Seal the piston of a hand pump for smooth sauces at up to 70 °C, against 2 bar from below on the downstroke and suction on the upstroke. The groove is 18 mm across at its bottom and 8.5 mm wide between lands of 22 mm, and the seal reaches it over the upper land; as the piston travels 86.5 mm, the moulded bore round it narrows from 23.9 to 22.4 mm. Friction has to leave the return spring in charge, which pushes with only 15 N at the top and 36 N at the bottom. It is washed daily, and 50,000 a year are required.

The gap to the bore shrinks by 0.75 mm a side along the stroke, which is a lot for a solid ring. Two long lips can bend through it instead. They are 24.5 mm across when free, so before fitting stretch they are squeezed by about 0.3 mm a side at the top and 1.0 mm at the bottom. The lower lip points down and opens under pressure; the upper one does the same for suction.

Silicone stays flexible at 70 °C and stretches by the 28% needed to pass the land. The ring's bore is 17.2 mm, so it grips the groove with 5% of stretch. That stretch also shortens it, from 8.8 mm to about 8.6 mm, so the flanks nip it by only 0.1 mm. Nip and grip close the way round its back only lightly, with a few tenths of a bar; under load the pressure itself closes it, as it presses the ring onto the groove and against the far flank.

The lips thin towards their tips to keep friction low. The ring is compression moulded, parted between the lips, which strip off the tool.

CAD program (CadQuery, mm):

```python
"""Piston seal. Stretched into its groove and nipped between the flanks. Two long lips follow the bore's taper:
the lower holds the pressure, the upper the suction"""

import cadquery as cq

GROOVE_D = 18
GROOVE_W = 8.5
SEAL_D, SEAL_SPAN, SEAL_WALL, SEAL_TIP, SEAL_STRETCH, SEAL_NIP = 24.5, 6.4, 0.9, 0.25, 0.8, 0.3


def turned(*points):
    """The solid that an outline of (radius, height) sweeps about Z."""
    return cq.Workplane("XZ").polyline(points).close().revolve(360, (0, 0, 0), (0, 1, 0))


bore, lip, end = (GROOVE_D - SEAL_STRETCH) / 2, SEAL_D / 2, (GROOVE_W + SEAL_NIP) / 2
base = bore + SEAL_WALL
upper = [(bore, end), (base, end), (base, SEAL_WALL), (lip - 2 * SEAL_TIP, SEAL_SPAN / 2),
         (lip, SEAL_SPAN / 2), (lip, SEAL_SPAN / 2 - SEAL_TIP)]
seal = turned(*upper, (base + 2 * SEAL_TIP, 0), *((r, -z) for r, z in reversed(upper)))

result = seal
```
